Three gears in line drive a small rover, and this is the rear half of their housing; ten a year. Above the output axis, the idler lies at 25.2 mm and the input at 44.4 mm; the gears have 33, 30 and 18 teeth of module 0.8, centred 3 mm ahead of the joint. Input and output run in 5 × 11 × 4 bearings seated 8.5 mm behind the joint, and the idler on a fixed 5 mm pin. Four 2.9 mm thread-forming screws join the front half, at 13 mm either side and 13 up, and 13.5 mm either side and 36.7 up; a 2.5 mm dowel lies 56 up. A 3 mm motor plate with a 13.2 mm hole round the input covers the rear face from 8.5 mm up. The tub floor is 20.2 up, with like screws 22.7 mm either side, 8 mm behind the joint, and a slot 36 mm wide. Tooth load peaks at 125 N.

The gear centres decide whether this box runs quietly, so the body is printed in PA12 powder and the seats are then bored to size.

It is 14 mm deep. Gear pockets 8.5 mm deep leave 0.7 mm round the tooth tips. Behind them come the 11 mm bearing seats, with a 9 mm hole for each shaft.

The idler is pushed the same way by both neighbours, 250 N in all. The teeth lie nearer the front half, so this half takes about 90 N. In a 5 mm hole 3.6 mm deep that is 5 MPa. Pin and dowel together locate the halves.

A 13 mm spigot on the rear face centres the motor plate on the input axis, so the motors' mesh starts from the right place. Two feet rest on the tub floor, and the body below them is narrow enough for the slot.

CAD program (FreeCAD, mm):

```python
"""Gearbox rear. The origin is on the ground, midway between the rover's axles; y points rearward, z up.
The output axis lies at z = 106.35, the joint with the front half at y = -2."""

import math

import FreeCAD as App
import Part
from FreeCAD import Vector

PILOT = 2.3
CLEAR = 3.2
WHEELBASE, CASTER = 335, 7
TYRE_R = 76
DROOP = 31  # the wheel centres hang this far below the differentials
X, Y, Z = Vector(1, 0, 0), Vector(0, 1, 0), Vector(0, 0, 1)
AXLE_Z = TYRE_R + DROOP * math.cos(math.radians(CASTER))
AXLE_Y = {"front": -WHEELBASE / 2 + DROOP * math.sin(math.radians(CASTER)), "rear": WHEELBASE / 2 + DROOP * math.sin(math.radians(CASTER))}
AXLE = {end: App.Placement(Vector(0, AXLE_Y[end], AXLE_Z), App.Rotation(X, -CASTER) * App.Rotation(Z, turn)) for end, turn in (("front", 0), ("rear", 180))}
YOKE_L = 14.5
PINION_BEARINGS = (21, 33.5)  # where each axle's pinion bearings sit, from the middle of its differential; sets the output's height
PINION_CROSS = PINION_BEARINGS[1] + 4 + YOKE_L
DOWEL = (2.5, 8)
TUB_FLOOR = 124
TUB_WALL = 2.5
TUB_TOP = TUB_FLOOR + TUB_WALL
MODULE = 0.8
INPUT_TEETH = 18
IDLER_TEETH = 30
OUTPUT_TEETH = 33
GEARBOX_FRONT, GEARBOX_SPLIT, PLATE_Y, PLATE_T = -16, -2, 12, 3
SHAFT_CROSS = {"front": GEARBOX_FRONT - 0.5 - YOKE_L, "rear": PLATE_Y + 0.5 + YOKE_L}
PINION_END = {end: axle.multVec(Vector(0, PINION_CROSS, 0)) for end, axle in AXLE.items()}
SHAFT_RUN = {end: abs(PINION_END[end].y - SHAFT_CROSS[end]) for end in AXLE}
OUTPUT_Z = (PINION_END["front"].z * SHAFT_RUN["rear"] + PINION_END["rear"].z * SHAFT_RUN["front"]) / sum(SHAFT_RUN.values())
IDLER_Z = OUTPUT_Z + MODULE * (OUTPUT_TEETH + IDLER_TEETH) / 2
INPUT_Z = IDLER_Z + MODULE * (IDLER_TEETH + INPUT_TEETH) / 2
GEAR_FROM = -10.5
GEAR_L = 17
GEARBOX_SCREWS, GEARBOX_FEET = ((13.5, 143), (13, 119.4)), (22.7, (-11, 6))
PLATE_SPIGOT = 13
GEARBOX_DOWEL = INPUT_Z + 11.6


def band(circles, along, start, end):
    """The solid inside a band laid anticlockwise round circles (u, v, radius), along Y (drawn in x, z) or Z (in x, y)."""
    ways = []
    for a, b in zip(circles, circles[1:] + circles[:1]):
        du, dv = b[0] - a[0], b[1] - a[1]
        ways.append(math.atan2(dv, du) + math.asin((a[2] - b[2]) / math.hypot(du, dv)))
    runs = []
    for k, (u, v, r) in enumerate(circles):
        turn = (ways[k] - ways[k - 1]) % (2 * math.pi)
        run = []
        for t in (ways[k - 1], ways[k - 1] + turn / 2, ways[k]):
            p, q = u + r * math.sin(t), v - r * math.cos(t)
            run.append(Vector(p, start, q) if along == Y else Vector(p, q, start))
        runs.append(run)
    edges = []
    for run, following in zip(runs, runs[1:] + runs[:1]):
        edges.append(Part.Arc(*run).toShape())
        edges.append(Part.makeLine(run[-1], following[0]))
    return Part.Face(Part.Wire(edges)).extrude(along * (end - start))


CASE_HOLES = [(s * x, z) for x, z in GEARBOX_SCREWS for s in (1, -1)]
GEAR_AXES = ((INPUT_Z, INPUT_TEETH), (IDLER_Z, IDLER_TEETH), (OUTPUT_Z, OUTPUT_TEETH))

floor = GEAR_FROM + GEAR_L
(xa, za), (xb, zb) = GEARBOX_SCREWS
foot_x, foot_y = GEARBOX_FEET[0], GEARBOX_FEET[1][1]

case = band([(0, OUTPUT_Z, 16.5), (xb, zb, 4.6), (xa, za, 3.5), (0, INPUT_Z, 11), (-xa, za, 3.5), (-xb, zb, 4.6)], Y, GEARBOX_SPLIT, PLATE_Y)
case = case.fuse(band([(0, INPUT_Z + 6, 5), (0, GEARBOX_DOWEL, 3)], Y, GEARBOX_SPLIT, PLATE_Y))
case = case.fuse(band([(s * foot_x, foot_y, 4) for s in (-1, 1)], Z, TUB_TOP, TUB_TOP + 10.5)).removeSplitter()

# with the idler pin, a dowel locates the halves
cuts = [Part.makeCylinder(DOWEL[0] / 2, DOWEL[1] / 2 + 1, Vector(0, GEARBOX_SPLIT, GEARBOX_DOWEL), Y)]
for z, teeth in GEAR_AXES:
    cuts.append(Part.makeCylinder((MODULE * (teeth + 2) + 1.4) / 2, floor - GEARBOX_SPLIT, Vector(0, GEARBOX_SPLIT, z), Y))
for z in (INPUT_Z, OUTPUT_Z):  # 5 x 11 x 4 bearing
    seat = Vector(0, floor, z)
    cuts.append(Part.makeCone(11.8 / 2, 11 / 2, 0.4, seat, Y))
    cuts.append(Part.makeCylinder(11 / 2, 4, seat, Y))
    cuts.append(Part.makeCylinder(9 / 2, 8, seat, Y))
cuts.append(Part.makeCylinder(5 / 2, 3.6, Vector(0, floor, IDLER_Z), Y))
for x, z in CASE_HOLES:
    cuts.append(Part.makeCylinder(CLEAR / 2, PLATE_Y - GEARBOX_SPLIT, Vector(x, GEARBOX_SPLIT, z), Y))
for s in (1, -1):
    cuts.append(Part.makeCylinder(PILOT / 2, 10.5, Vector(s * foot_x, foot_y, TUB_TOP), Z))
for tool in cuts:
    case = case.cut(tool)

# centres the motor plate
spigot = Part.makeCylinder(PLATE_SPIGOT / 2, PLATE_T - 1, Vector(0, PLATE_Y, INPUT_Z), Y)
spigot = spigot.fuse(Part.makeCone(PLATE_SPIGOT / 2, PLATE_SPIGOT / 2 - 0.5, 0.5, Vector(0, PLATE_Y + PLATE_T - 1, INPUT_Z), Y))
spigot = spigot.cut(Part.makeCylinder(5, PLATE_T, Vector(0, PLATE_Y, INPUT_Z), Y))

result = case.fuse(spigot).removeSplitter()
Part.show(result)
```
